The front edge of a cabinet's worktop needs a beam under it, above the user's knees. Measure from the cabinet's middle, down from the working surface and back from the worktop's front.

The beam spans between two posts whose facing sides are at ±645 mm. The worktop is a 1.5 mm sheet, so its underside is 1.5 mm down. At the front it folds down and back under the beam; the upper face of this lip is 51.5 mm down, and the lip ends 40 mm back. The worktop is pushed on from the front. Three 4.2 mm tapping screws come up through the lip at 0 and ±500 mm, 28 mm back.

An instrument and a leaning user may put 500 N on the worktop. Assume all of it at mid-span on this beam, and keep the sag below 2 mm. Spilt water and 70% ethanol may run down to it. Production is 300 a year.

The worktop leaves a space 50 mm high between its sheet and its lip, and the beam fills it: the sheet rests on top and the lip is screwed up from below. Steel tube of 25 x 50 x 2 mm, S235, stands on edge in that space. It is sawn to 1290 mm and welded between the posts.

On edge it is three times as stiff as lying flat. With 500 N at mid-span it sags 500 x 1290³ / (48 x 210 000 x 86 000) = 1.2 mm; flat, it would sag more than 3 mm.

Three 3.3 mm pilot holes in the lower wall take the tapping screws. The middle one sits where the bending is greatest and leaves about 3200 mm3 of section modulus: 500 x 1290 / 4 / 3200 = 50 MPa, against a yield of 235 MPa. The 2 mm wall also gives the screws enough thread.

Powder coating protects the tube from spills that get past the worktop's edge.

CAD program (FreeCAD, mm):

```python
"""Front bearer.

The origin is the tube's centre: at the cabinet's middle, 26.5 mm down from the working surface and 28 mm back from the worktop's front. Z points up.
"""

import FreeCAD as App
import Part
from FreeCAD import Vector

WIDTH = 1460
SHEET, BEND = 1.5, 1.5  # casing sheet, inside radius
CORNER = SHEET + BEND
PILOT = 3.3
TUBE_WALL = 2
TUBE_R = 3
POST_W = 85
INNER = WIDTH / 2 - POST_W
BEARER = (25, 50)
APRON_SCREWS = (-500, 0, 500)


def holes(shape, places, d, z=0, depth=2 * CORNER):
    """Round holes through the sheet that lies at height z."""
    tools = [Part.makeCylinder(d / 2, depth, Vector(x, y, z - depth / 2)) for x, y in places]
    return shape.cut(tools)


def rounded_bar(w, h, r, length):
    bar = Part.makeBox(length, w, h, Vector(-length / 2, -w / 2, -h / 2))
    return bar.makeFillet(r, [e for e in bar.Edges if e.BoundBox.XLength > length / 2])


def box_tube(w, h, length):
    outer = rounded_bar(w, h, TUBE_R, length)
    inner = rounded_bar(w - 2 * TUBE_WALL, h - 2 * TUBE_WALL, TUBE_R - TUBE_WALL, length)
    return outer.cut(inner)


def make_bearer():
    return box_tube(*BEARER, 2 * INNER)


bearer = make_bearer()
bearer = holes(bearer, [(x, 0) for x in APRON_SCREWS], PILOT, -BEARER[1] / 2)

result = bearer
Part.show(result)
```
